- A cart's conveyor drive hangs under 20 mm plates and is shifted up to 34 mm to tighten its chains. This part holds its bolts from above.
- Each bearing or gearbox foot has two M16 bolts, 159 apart in the direction of the shift.
- They pass up through slots 20 wide and stand 18 to 19 mm out of the plate's top.
- The top side cannot be reached with a spanner once the deck is on.
- Side pull on a bearing in a jam: about 4.5 kN along the slots, shared with a jack screw.
- Must slide freely when the bolts are loosened. 40 needed a year.

Two loose nuts would turn with their bolts, and nobody can hold them. One bar with both threads cannot turn, and it moves along with the foot when the drive is shifted.

I saw it from 40 × 18 flat bar in S235. At 40 wide it bears 10 mm on each side of the 20 mm slot. The 18 mm thickness uses the whole bolt end that stands out of the plate, 1.1 diameters of thread. A length of 200 leaves about 20 mm of metal beyond each thread's centre.

The two M16 threads are 159 apart, drilled and tapped through.

Zinc plating, 8 µm, suits a part that has to slide: thick paint would stick to the plate and let the bolts settle.

CAD program (CadQuery, mm):

```python
"""Nut bar."""

import cadquery as cq

SIDES = (-1, 1)
BLOCK_BOLTS = 159
PAD_T = 18
PAD_HOLES = [(s * BLOCK_BOLTS / 2, 0) for s in SIDES]
NUT_BAR_L = 200
NUT_BAR_W = 40

d = 16

result = (
    cq.Workplane("XY")
    .rect(NUT_BAR_L, NUT_BAR_W)
    .pushPoints(PAD_HOLES)
    .circle(d / 2)
    .extrude(PAD_T)
)
```
